Housing of a robot-held motor spindle. Positions count from its front face.
- Outside: a water-cooled split clamp for 60 mm h5, 100 mm long, from 32 to 132.
- Front: a cap spigot 56.8 across, to 2; behind it a bearing carrier, flange 56.8 across from 2 to 7, pilot 42.99 to 32. On a 50 circle: six M4 screws from 30 degrees, three M2.5 from 60, a 2.5 dowel at 0.
- Motor: stator 53 across, 47 to 117, bonded in. Potted heads from 33.5 (51.4 across) to 130.5 (52.9). A 2 x 2 key, half sunk in the stator, from 110 to 135 at 160 degrees.
- Rear: bearing support 55.39 across, from 132 to 157; an M57 x 1 ring behind it to 162.5; a cap spigot 57.45 across from 163.
- Stator, support and ring enter from the rear.
- Loads: 2.15 Nm, and about 240 W of heat into the clamp.
- Both bearing carriers must line up within hundredths.
- Coolant and chips outside; 500 a year.

Stator, support and ring enter from the rear, so the bores step up that way: 53.04 for the stator with its adhesive, 55.4 for the support, then the M57 thread and a 57.5 mouth. The wall is 3.5 mm round the stator and 1.25 mm at the mouth, which lies behind the clamp.

I turn it from hollow bar in stainless 430. It resists coolant, conducts better than 304, and grows at nearly the rate of the stator and bearings, so the fits hold when warm. The heat costs only about 3 K across the wall: 240 W x 0.0035 m / (26 W/mK x 0.0124 m²).

The clamping face is ground first, on end plugs. The rear seats and shoulders are then ground in one holding, and the front pilot and its shoulder in a second, from the other end. Each time the barrel is clocked at both ends of the clamping face within 0.003 mm, to keep the two pilot bores true to the stator seat within 0.01 mm. Relief grooves at the rear shoulders let the wheel run out. A keyway takes the motor's torque if the bond fails: 2.15 Nm at 26.5 mm radius is 81 N. The front screws are tapped into the thick ring round the 43 mm bore.

The part in CadQuery (millimetres):

```python
"""Barrel, built from its front face at z = 0 toward the rear. Sizes ending in _X count from 5 mm ahead of that face."""

import math
import cadquery as cq

BODY_D = 60  # clamping face, h5
EDGE = 0.3  # broken edge
LEAD = 0.5  # lead-in of seats and spigots
SLIP = 0.04  # play round the stator and across its key
DOWEL_SEAT = 2.49
STATOR_D = 53
STACK_X = 52
HEAD_ROOM_D = 51.5
KEY_W = 2
KEY_X = 115
KEY_ANGLE = 180
FRONT_SCREWS, FRONT_SCREW_R, FRONT_SCREW_TURN = 6, 25, 30
FRONT_SCREW_D = 4
FLANGE_D, CARRIER_X = 57, 7  # recess for cap and carrier
CARRIER_D = 43
CARRIER_FLANGE = 5
CARRIER_SCREWS = 3
CARRIER_SCREW_TURN = 60
CARRIER_SCREW_D = 2.5
BARREL_X, BARREL_L = 5, 168
HEAD_ROOM_X, SUPPORT_X, LOCK_X, REAR_CAP_X = 38, 137, 162, 168
STATOR_SEAT_D = STATOR_D + SLIP  # room for the adhesive; a shrunk stator would swell the clamping face
SUPPORT_D, LOCK_D, LOCK_PITCH, MOUTH_D = 55.4, 57, 1, 57.5
BARREL_RECESS = CARRIER_X + CARRIER_FLANGE - BARREL_X
STATOR_SHOULDER, SUPPORT_SHOULDER = STACK_X - BARREL_X, SUPPORT_X - BARREL_X
FRONT_TAP_DEPTH, CARRIER_TAP_DEPTH, BARREL_DOWEL_DEPTH = 11, 7.5, 5
KEYWAY_R = (STATOR_D + KEY_W) / 2 + 0.1
STATOR_RELIEF = (STATOR_D + 0.6, STATOR_SHOULDER, 2)
KEYWAY_RELIEF = (2 * KEYWAY_R + 0.2, KEY_X - BARREL_X - 2.5, 2)
SUPPORT_SEAT_RELIEF = (SUPPORT_D + 0.5, SUPPORT_SHOULDER, 2)
LOCK_RELIEF = (LOCK_D + 0.3, LOCK_X - BARREL_X - 2.5, 2.5)
SUPPORT_SEAT_END = LOCK_RELIEF[1] - LEAD
BARREL_OUTSIDE = [(BODY_D, 0, 0.2), (BODY_D, BARREL_L, EDGE)]
BARREL_INSIDE = [(FLANGE_D, 0, EDGE), (FLANGE_D, BARREL_RECESS), (CARRIER_D, BARREL_RECESS, LEAD), (CARRIER_D, HEAD_ROOM_X - BARREL_X, EDGE),
                 (HEAD_ROOM_D, HEAD_ROOM_X - BARREL_X), (HEAD_ROOM_D, STATOR_SHOULDER, EDGE), (STATOR_SEAT_D, STATOR_SHOULDER),
                 (STATOR_SEAT_D, SUPPORT_SHOULDER, EDGE), (SUPPORT_D, SUPPORT_SHOULDER), (SUPPORT_D, SUPPORT_SEAT_END), (LOCK_D - LOCK_PITCH, LOCK_RELIEF[1]),
                 (LOCK_D, LOCK_RELIEF[1]), (LOCK_D, REAR_CAP_X - BARREL_X), (MOUTH_D, REAR_CAP_X - BARREL_X), (MOUTH_D, BARREL_L, LEAD)]
REAR_TURN = -20


def polar(radius, angle):
    return radius * math.cos(math.radians(angle)), radius * math.sin(math.radians(angle))


def middle(groove):
    return groove[1] + groove[2] / 2


def ring_of(radius, count, start=0):
    return [polar(radius, start + 360 * k / count) for k in range(count)]


FRONT_SCREW_AT = ring_of(FRONT_SCREW_R, FRONT_SCREWS, FRONT_SCREW_TURN)
CARRIER_SCREW_AT = ring_of(FRONT_SCREW_R, CARRIER_SCREWS, CARRIER_SCREW_TURN)
FRONT_DOWEL_AT = (FRONT_SCREW_R, 0)


def chamfered(corners, side):
    """The points (radius, z) of an outline with its chamfers cut; side is 1 outside and -1 in a bore."""
    points = [(c[0] / 2, c[1]) for c in corners]
    around = [(points[0][0] - side, points[0][1]), *points, (points[-1][0] - side, points[-1][1])]
    out = []
    for before, here, after, corner in zip(around, points, around[2:], corners):
        if len(corner) < 3:
            out.append(here)
            continue
        for other in (before, after):
            share = corner[2] / math.dist(here, other)
            out.append((here[0] + (other[0] - here[0]) * share, here[1] + (other[1] - here[1]) * share))
    return out


def half_section(outside, inside):
    """The half section of a round piece, to be revolved about z."""
    return cq.Workplane("XZ").polyline(chamfered(outside, 1) + chamfered(inside, -1)[::-1]).close()


def key_section(z, turn=KEY_ANGLE):
    """The room of the stator's key, from z on."""
    inner = (STATOR_D - KEY_W) / 2
    return (
        cq.Workplane("XY", origin=(0, 0, z))
        .transformed(rotate=(0, 0, turn))
        .center((inner + KEYWAY_R) / 2, 0)
        .rect(KEYWAY_R - inner, KEY_W + SLIP)
    )


barrel = half_section(BARREL_OUTSIDE, BARREL_INSIDE).revolve(360, (0, 0, 0), (0, 1, 0))

for bottom, z, width in (STATOR_RELIEF, KEYWAY_RELIEF, SUPPORT_SEAT_RELIEF, LOCK_RELIEF):
    barrel = barrel.cut(cq.Workplane("XY", origin=(0, 0, z)).circle(bottom / 2).extrude(width))

barrel = barrel.cut(key_section(SUPPORT_SHOULDER, KEY_ANGLE + REAR_TURN).extrude(middle(KEYWAY_RELIEF) - SUPPORT_SHOULDER))

for spots, d, depth in ((FRONT_SCREW_AT, FRONT_SCREW_D, FRONT_TAP_DEPTH), (CARRIER_SCREW_AT, CARRIER_SCREW_D, CARRIER_TAP_DEPTH),
                        ([FRONT_DOWEL_AT], DOWEL_SEAT, BARREL_DOWEL_DEPTH)):
    barrel = barrel.cut(cq.Workplane("XY", origin=(0, 0, BARREL_RECESS)).pushPoints(spots).circle(d / 2).extrude(depth))

result = barrel
```
